A crank has to rock a wing lever 16 times a second, and this part joins the two.

- The lever's hinge lies 9 mm from the crank axis, parallel to it.
- Crank pin: steel, 1.5 mm, on a 2.1 mm throw.
- Lever pin: acetal, 2.0 mm, 4.55 mm from the hinge.
- Seen from the hinge, the lever pin must swing between 90.9° and 36.0° from the line to the crank axis.
- Along the axes there is 1.4 mm between the crank's web and the lever's arm.
- A fixed pin, 0.8 mm thick, crosses that gap 4.6 mm from the crank axis and must be cleared.
- Load: 13 N, push and pull.
- Oiled at assembly, with no later service.
- Make 20,000 a year.

The two ends of the swing set the length. The lever pin is then 10.15 and 5.95 mm from the crank axis. Those distances are length plus throw and length minus throw, so the eyes stand 8.05 mm apart.

A flat PA6 moulding runs on both steel and acetal without bushes. It is 1.2 mm thick, which leaves 0.2 mm of play in the gap. The bores have 0.1 mm of play.

The bar is 1.6 mm wide and bears 13 / (1.6 × 1.2) = 6.8 MPa. The eyes bend as the pins pull, and bear more: about 26 MPa by estimate, to be tested for fatigue. So they get 1.05 mm of wall and 0.8 mm fillets into the bar. The crank eye's outer radius is 1.85 mm; at its nearest it passes the fixed pin by 4.6 − 0.4 − 2.1 − 1.85 = 0.25 mm. That pin is what stops the eye from growing.

CAD program (CadQuery, mm):

```python
"""Link."""

import cadquery as cq

PLAY = 0.1                         # running fits, on the diameter; the small mouldings hold 0.02
LINK = 8.05
LINK_T = 1.2
LINK_W = 1.6
CRANK_PIN, LEVER_PIN, EYE_WALL = 1.5, 2, 1.1

eyes = ((0, CRANK_PIN), (LINK, LEVER_PIN))
link = cq.Workplane("XY").box(LINK, LINK_W, LINK_T, centered=(False, True, False))
for x, d in eyes:
    link = link.union(cq.Workplane("XY").moveTo(x, 0).circle(d / 2 + EYE_WALL).extrude(LINK_T))
link = link.edges("|Z").filter(lambda e: abs(e.Center().y) > 0.1).fillet(0.8)
for x, d in eyes:
    link = link.cut(cq.Workplane("XY").moveTo(x, 0).circle((d + PLAY) / 2).extrude(LINK_T))

result = link
```
